Please design the trapezoidal block of a toddler's shape sorter. It stands on show in its opening, about 13 mm out of the mouth, until a light push sends it through.

Datum: the frame's top face. The mouth lies 1.7 mm below it, and a guide runs down to 17 mm. The opening is a trapezoid of 52 and 28 mm by 37.5 mm, corners R3.7, grown outward by 0.5 mm all round. In the middle of each side a springy round pip reaches 0.3 mm inside the ungrown outline. Something on the block must rest on these pips, 13.8 mm below the datum.

The same frame has a 38.5 mm square opening, which the block must not pass even on its side. It must not fit a 31.7 mm bore cylinder. Toddlers chew it and drop it. We make 200,000 a year, at low cost.

The block needs one wide line to rest on the pips and a slimmer body that passes them. I put a ridge 0.5 mm high round it, at the full 52/28 × 37.5 mm outline. The pips catch the ridge by 0.3 mm and clear the body by 0.2 mm. The ridge's flanks slope at 30°, so that a push wedges the pips aside.

The block is 40 mm high. Seen from its side it is 37.5 mm by its height, so at 36 mm it could enter the 38.5 mm square opening. The ridge sits 14.9 mm above the foot, which leaves the block 13 mm out of the mouth.

It is an injection-moulded PP cup, open below, with walls of 1.6 to 2 mm: light, quick to cool and free of sink marks. The outside drafts 0.6° both ways from the ridge, where the mould parts. The top edge is rounded 1.5 mm and the rim 0.6 mm, for mouths and hands.

CAD program (OpenSCAD, mm):

```openscad
/* Trapezoid. z = 0 is its foot, which stands 28.7 mm below the frame's top face.
HEIGHT, that face's height, and BLOCK_Z, the foot's, are measured from the sorter's underside. */

$fn = 96;

HEIGHT = 138;
DRAFT = 0.6;
DECK = 2.8;
LAND_H = 1.1;
PIP_Z = 15;
PIP_R = 2.5;
PIP_GRIP = 0.3;
BLOCK_OUT = 13;
TRAPEZOID = [52, 28, 37.5];  // its short side is narrowed, so that its opening refuses the square at the mouth
BLOCK_CORNER_R = 3.7;
BLOCK_EDGE = 1.5;
BLOCK_H = 40;  // too tall to pass any opening on its side
BLOCK_T = 1.8;
BLOCK_RIM_R = 0.6;
RIDGE_H = 0.5;
RIDGE_FLANK = 30;
BLOCK_Z = HEIGHT - DECK + LAND_H + BLOCK_OUT - BLOCK_H;
RIDGE_Z = HEIGHT - PIP_Z + sqrt(pow(PIP_R, 2) - pow(PIP_R - PIP_GRIP, 2)) - BLOCK_Z;

eps = 0.01;
steps = 16;  // facets along a fillet

ceiling = BLOCK_H - BLOCK_T;

// Radii of the drafted corners at height z
function block_r(z) = BLOCK_CORNER_R - RIDGE_H - abs(z - RIDGE_Z) * tan(DRAFT);
function cavity_r(z) = BLOCK_CORNER_R - RIDGE_H - BLOCK_T - z * tan(DRAFT);

function arc(centre, r, from, to) =
    [for (i = [0:steps]) let (a = from + (to - from) * i / steps)
        centre + r * [cos(a), sin(a)]];

// A block's outline, with its corners turned from a convex profile of [radius, z] points.
module shape(profile) {
    front = TRAPEZOID[0] / 2;
    back = TRAPEZOID[1] / 2;
    depth = TRAPEZOID[2] / 2;
    lean = atan((front - back) / (2 * depth));
    y = depth - BLOCK_CORNER_R;

    hull()
        for (side = [-1, 1], end = [-y, y]) {
            x = (front + back) / 2 - end * tan(lean) - BLOCK_CORNER_R / cos(lean);
            translate([side * x, end, 0])
                rotate_extrude()
                    polygon(profile);
        }
}

module block() {
    foot = [block_r(BLOCK_RIM_R) - BLOCK_RIM_R / cos(DRAFT), BLOCK_RIM_R];
    top_z = BLOCK_H - BLOCK_EDGE;
    top = [block_r(top_z) - BLOCK_EDGE / cos(DRAFT), top_z];

    shape(concat(
        [[0, 0]],
        arc(foot, BLOCK_RIM_R, -90, -DRAFT),
        [[block_r(RIDGE_Z), RIDGE_Z]],
        arc(top, BLOCK_EDGE, DRAFT, 90),
        [[0, BLOCK_H]]
    ));
}

module ridge(height = 1.2) {
    root_r = BLOCK_CORNER_R - height * tan(RIDGE_FLANK);

    shape([
        [0, RIDGE_Z - height],
        [root_r, RIDGE_Z - height],
        [BLOCK_CORNER_R, RIDGE_Z],
        [root_r, RIDGE_Z + height],
        [0, RIDGE_Z + height]
    ]);
}

module cavity() {
    top_z = ceiling - BLOCK_RIM_R;
    top = [cavity_r(top_z) - BLOCK_RIM_R / cos(DRAFT), top_z];

    shape(concat(
        [[0, -eps], [cavity_r(-eps), -eps]],
        arc(top, BLOCK_RIM_R, DRAFT, 90),
        [[0, ceiling]]
    ));
}

// Rounds the cavity's edge at the foot, one nested slice per facet.
module cavity_rim() {
    centre = [cavity_r(BLOCK_RIM_R) + BLOCK_RIM_R / cos(DRAFT), BLOCK_RIM_R];
    rim = arc(centre, BLOCK_RIM_R, 270, 180 + DRAFT);

    for (i = [0:steps - 1])
        shape([
            [0, -eps],
            [rim[i][0], -eps],
            rim[i],
            rim[i + 1],
            [0, rim[i + 1][1]]
        ]);
}

difference() {
    union() {
        block();
        ridge();
    }
    cavity();
    cavity_rim();
}
```
